You're designing the leg that carries a dispensing machine's mould table above the deck. There are two legs per machine, 140 mm to either side of the centreline, so 240 a year.

From the table's middle: the drive's slide below has M6 threads 75 mm to the front and rear, under each leg. The table has matching holes, with screw heads sunk in its top. Slide and table are 63 mm apart. In between, each leg runs in a deck slot 20 mm wide; at the tighter end of travel the slot leaves 113 mm from the leg's middle. Table and moulds weigh 40 kg and stop at 28 m/s2, front to back. The table must sit level, and drips will run down the legs.

The stop gives 40 x 28 = 1,120 N, or 560 N a leg, along the slot. A plate on edge takes that in its strong direction and still fits the slot.

I make it 12 mm thick, which leaves 4 mm to each side of the slot. A 6.6 mm hole for M6 runs the full height at each end, with 2.7 mm of wall beside it. One long screw can then clamp table, leg and slide in one go, and the leg needs no threads.

With the load about 75 mm above the slide, the tipping moment is 42 N m. Over 150 mm between screws that is 280 N, little for M6. The leg is 180 mm long, 15 past each screw and well inside the slot's end.

It is milled from 6061 to 63 mm, since equal height on both legs keeps the table level, and anodised so that resin wipes off.

The part in build123d (millimetres):

```python
"""Table riser. The origin is the middle of the leg's foot, on the slide and 140 to the side of the table's middle; x runs from front to rear, z up."""

from build123d import *

TUBE = 60
PAD = 10
UPPER_RAIL_Z = 565
BED_T = 15
TABLE = (460, 890, 15)
TABLE_TOP = 768
RISER = (180, 12)
RISER_SCREW_X = 75
SLIDE_Z = 54
PLATE = 16
CLEAR = {3: 3.4, 4: 4.5, 5: 5.5, 6: 6.6, 8: 9, 10: 11}
Z = Vector(0, 0, 1)
CUT = Mode.SUBTRACT


def both(half):
    return (-half, half)


BED_TOP = UPPER_RAIL_Z + TUBE / 2 + PAD + BED_T
RISER_H = TABLE_TOP - TABLE[2] - (BED_TOP + SLIDE_Z + PLATE)


def block(xs, ys, zs, mode=Mode.ADD):
    with Locations((min(xs), min(ys), min(zs))):
        Box(*(abs(b - a) for a, b in (xs, ys, zs)), align=Align.MIN, mode=mode)


def bosses(d, length, points, way, mode=Mode.ADD):
    with Locations(*[Plane(p, z_dir=way) for p in points]):
        Cylinder(d / 2, length, align=(Align.CENTER, Align.CENTER, Align.MIN), mode=mode)


def holes(d, depth, points, way):
    bosses(d, depth, points, way, CUT)


with BuildPart() as riser:
    block(both(RISER[0] / 2), both(RISER[1] / 2), (0, RISER_H))
    holes(CLEAR[6], RISER_H, [(x, 0, 0) for x in both(RISER_SCREW_X)], Z)

result = riser.part
```
